A hollow pedestal stands on the plastic deck of an outdoor robot, but its bolts must not load the plastic. Four spacers, 14 mm in diameter, carry it instead. They stand on a metal frame under the deck. We need whatever goes between pedestal and deck: it keeps rain out of both and presses the deck down on the frame.

Datum: the pedestal's middle, on the deck's top.
- Pedestal's underside: 134 × 96 mm, corners 10, with a 50 mm cable hole in the middle.
- Spacers at (±45, ±25), through 15 mm holes in the deck.
- Cable hole in the deck: 40 mm.
- Gap between the two faces: 5.95 mm, down to 5.0 where the formed deck comes out thick.

IP54, sun, 80 a year.

The gap varies by almost 1 mm with the deck's thickness, so solid rubber is out: it would either leak or push the pedestal off its spacers. Closed-cell EPDM foam follows the gap, shuts out water and stands weather.

At 8 mm thick it is squeezed by 26% in the nominal gap and by 38% in the tightest. It therefore always seals, and always presses on the deck.

The outline is 132 × 94 mm, 1 mm inside the pedestal all round, so that the edge stays under cover. The four holes are 13.5 mm for spacers of 14. The foam closes on them, and no water runs down through the deck's larger holes. A 50 mm hole in the middle matches the pedestal's and leaves the cables free.

It is a flat shape, cut by laser from sheet, which needs no die at this number.

CAD program (build123d, mm):

```python
"""Foot gasket."""

from functools import cache
from build123d import *

FOAM_HOLE = 13.5
PEDESTAL_W = 134
PEDESTAL_L = 96
TUBE_R = 10
PEDESTAL_BOLTS = [(x, y) for x in (-45, 45) for y in (-25, 25)]
PEDESTAL_WAY = 50
FOOT_GASKET_T = 8
ON_BASE = (Align.CENTER, Align.CENTER, Align.MIN)
CUT = Mode.SUBTRACT


def level(points, z, shift=(0, 0)):
    return [(x + shift[0], y + shift[1], z) for x, y in points]


def rod(d, z0, z1, at=((0, 0),), mode=Mode.ADD):
    with Locations(*level(at, z0)):
        Cylinder(d / 2, z1 - z0, align=ON_BASE, mode=mode)


def plate(w, h, r):
    with BuildSketch() as shape:
        RectangleRounded(w, h, r)
    return shape.sketch


@cache
def make_foot_gasket():
    """Seals the pedestal to the deck, and holds the deck down on its frame."""
    with BuildPart() as gasket:
        extrude(plate(PEDESTAL_W - 2, PEDESTAL_L - 2, TUBE_R - 1), FOOT_GASKET_T)
        rod(FOAM_HOLE, 0, FOOT_GASKET_T, PEDESTAL_BOLTS, CUT)
        rod(PEDESTAL_WAY, 0, FOOT_GASKET_T, mode=CUT)
    return gasket.part


result = make_foot_gasket()
```
